On a wall-saw carrier, an upright saw track ends in a short steel channel. This part ties that channel back to a cross beam, so that the track's foot cannot yaw.

Datum: the beam's front face, at its lower edge, level with the track's centre line.

- Beam: front face at 0, from 0 to 80 mm high, running sideways. Its corners are rounded to 8 mm, so the face is flat from 8 to 72 mm.
- Channel: flat back 455 mm ahead, from 40 mm below to 40 mm above the datum, ending 258 mm to the side.
- The part's axis runs from 263 mm to the side at the beam to 215 mm at the channel.
- A diagonal brace, 0 to 40 mm high, meets its outer flank 60 mm behind the front end.
- Load: 650 N sideways at the blade's rim, 350 mm ahead of the channel's back.
- Indoors, concrete dust, wiped down. One a year.

Beam and channel overlap only from 0 to 40 mm in height, so the part is 40 mm high. The load bends it sideways, so the section lies flat: 80 x 40 x 3 mm box section in stainless 304, with the 80 mm side level. On edge it would have a third of the stiffness.

Just behind the channel, at the brace, the moment is 650 N x 0.41 m = 267 N·m. With a section modulus of about 13,100 mm³ that is 20 MPa, so stiffness rules and not strength.

The axis moves 48 mm sideways over 455 mm, which is 6°. Both ends are therefore sawn 6° off square and parallel to each other, 457.5 mm apart along the axis. The front end then sits flat on the channel for welding. At the beam the lower wall lies over the rounded corner, and stands 2 mm off it at the wall's inside and 8 mm at its outside; this groove is filled with weld. Welded all round, a tube without holes is airtight, and its hot air would blow through the last of the seam. So this one has a 3 mm vent hole in the middle of its underside, at mid-length, which is welded shut once the tube has cooled, so that no acid gets in. The piece is passivated together with its weldment.

The model, in build123d:

```python
"""Strut. The origin is on its axis at the channel, not at the brief's datum; Z runs back along the axis to the beam, X level toward the track's centre line, and Y up."""

from math import cos, radians
from build123d import *

Z = Vector(0, 0, 1)
TUBE = (3, 6)
LOWER_BEAM = ((-70, 298), 40, 80)
BEAM_FRONT = LOWER_BEAM[0][0] + LOWER_BEAM[1] / 2
STRUT = (80, 40)
STRUT_SKEW = 6
MID_X = 405
VENT_D = 3  # lets hot air out during welding; welded shut once the tube has cooled, before passivating


def box_tube(width, height, length, gauge=TUBE):
    wall, corner = gauge
    with BuildPart() as part:
        with BuildSketch():
            RectangleRounded(width, height, corner)
            RectangleRounded(width - 2 * wall, height - 2 * wall, corner - wall, mode=Mode.SUBTRACT)
        extrude(amount=length / 2, both=True)
    return part.part


STRUT_CUT = (MID_X - BEAM_FRONT) / cos(radians(STRUT_SKEW)), (-STRUT_SKEW, -STRUT_SKEW)


def mitred_tube(length, mitres):
    with BuildPart() as part:
        with Locations((0, 0, length / 2)):
            add(box_tube(*STRUT, 2 * length))
        for z, mitre, keep in zip((0, length), mitres, (Keep.TOP, Keep.BOTTOM)):
            split(bisect_by=Plane((0, 0, z), z_dir=Z.rotate(Axis.Y, -mitre)), keep=keep)
    return part.part


def make_strut():
    """The vent goes through the lower wall only, at mid-length."""
    with BuildPart() as part:
        add(mitred_tube(*STRUT_CUT))
        with Locations((0, -STRUT[1] / 2, STRUT_CUT[0] / 2)):
            Cylinder(VENT_D / 2, 4 * TUBE[0], rotation=(90, 0, 0), mode=Mode.SUBTRACT)
    return part.part


result = make_strut()
```
